Please design the strip that covers the steel hoop round the nose of our floor sweeper. It hides the hoop between the body skirt above and the brush guard below, and takes scuffs from boots and trolleys.

The hoop's outer face is a front arc of radius 857 mm, 16 degrees to each side of the middle, running into arcs of radius 339 mm for another 96 degrees. The hoop is 38 mm high. It has seven M6 threads at mid height: one in the middle, then on each side at 14.5 degrees round the front arc and at 32.8 and 69.3 degrees round the end arc. From the guard's top to the skirt's edge there are 41 mm.

It sees wet floors, grit and sunlight. Fitters must be able to replace it with a hex key. We need 200 a year.

The strip has to follow two curves, survive scuffing and come off easily. A formed part would need a tool for those curves. A flat strip of EPDM rubber does not: bent round the 339 mm arc, 3 mm of rubber stretches by only about 0.4% at its face. EPDM also stands water and sunlight.

It is cut from sheet, 38 mm high to match the hoop, which leaves 3 mm below the skirt's edge. Wrapped, its outer face is about 1,626 mm long and covers the hoop to both ends.

Nine 6.6 mm holes lie on the centre line: seven to match the hoop's threads, 218 mm apart along the outer face, and one more 30 mm from each end. They clear M6 screws, and 19 mm of rubber from each hole's centre to the edge keeps the screws from tearing out sideways. The seven alone would leave the last 159 mm at each end without a screw, and that is too long: the flat rubber springs straight there, and its tip stands about 35 mm off the hoop, where boots and trolleys catch it. With the end screws in, the tip stands off by little more than 1 mm. They need threads that the hoop lacks, so its designer is asked for one more M6 at mid height, 91 degrees round each end arc.

The model, in build123d:

```python
"""Band."""

import math
from build123d import *

GAP = 3
SKIRT_Z = 77
GUARD_H = 36
BAND_NOSE_Y, BAND_ARCS = -135, ((860, 16), (342, 96))  # outer face: (radius, degrees)
BAND_T, BAND_H, BAND_SCREW_Z, BAND_SCREW_PITCH = 3, SKIRT_Z - GUARD_H - GAP, 19, 218
BAND_END_SCREW = 30  # from each end of the band to the screw that holds its tip down
CLEAR = {3: 3.4, 4: 4.5, 5: 5.5, 6: 6.6, 8: 9, 10: 11, 12: 13.5}
CUT = Mode.SUBTRACT


def sin(a):
    return math.sin(math.radians(a))


def cos(a):
    return math.cos(math.radians(a))


def facing(origin, way, x=None):
    """A place whose z points the given way."""
    return Plane(origin=origin, z_dir=way, x_dir=x or ((0, 1, 0) if abs(Vector(way).X) > 0.999 else Vector(1, 0, 0) - Vector(way) * Vector(way).X)).location


def bores(places, d, deep=None):
    """Holes along z in the part being built: right through, or so deep each way from their places."""
    with Locations(*places):
        Cylinder(d / 2, 2 * (deep or 1500), mode=CUT)


def on_band(run, inset=0, z=0):
    """The place so far along the band from its middle, with z pointing outward."""
    x, y, turned, left = 0, BAND_NOSE_Y, 0, abs(run)
    for r, most in BAND_ARCS:
        a = min(most, math.degrees(left / r))
        x, y, turned, left = x + r * (sin(turned + a) - sin(turned)), y + r * (cos(turned) - cos(turned + a)), turned + a, left - r * math.radians(a)
    s = math.copysign(1, run)
    return facing((s * (x - inset * sin(turned)), y + inset * cos(turned), z), (s * sin(turned), -cos(turned), 0), (0, 0, 1))


def band_screws(inset=0):
    last = sum(r * math.radians(a) for r, a in BAND_ARCS) - BAND_END_SCREW
    return [on_band(run, inset, BAND_SCREW_Z) for run in (-last, *[k * BAND_SCREW_PITCH for k in range(-3, 4)], last)]


def band_strip(inset, t):
    """A strip t wide that follows the band, so far inside it."""
    (r1, a1), (r2, a2) = BAND_ARCS
    runs = [math.radians(v) for v in (r1 * a1, r1 * a1 + r2 * a2 / 2, r1 * a1 + r2 * a2)]
    edges = [[on_band(run, v).position for run in (*[-r for r in runs[::-1]], 0, *runs)] for v in (inset, inset + t)]
    with BuildSketch() as strip:
        with BuildLine():
            for points in edges:
                for k in (0, 2, 4):
                    ThreePointArc(*points[k:k + 3])
            for k in (0, -1):
                Line(edges[0][k], edges[1][k])
        make_face()
    return strip.sketch


with BuildPart() as band:
    extrude(band_strip(0, BAND_T), amount=BAND_H, dir=(0, 0, 1))
    bores(band_screws(), CLEAR[6], 10)

result = band.part
```
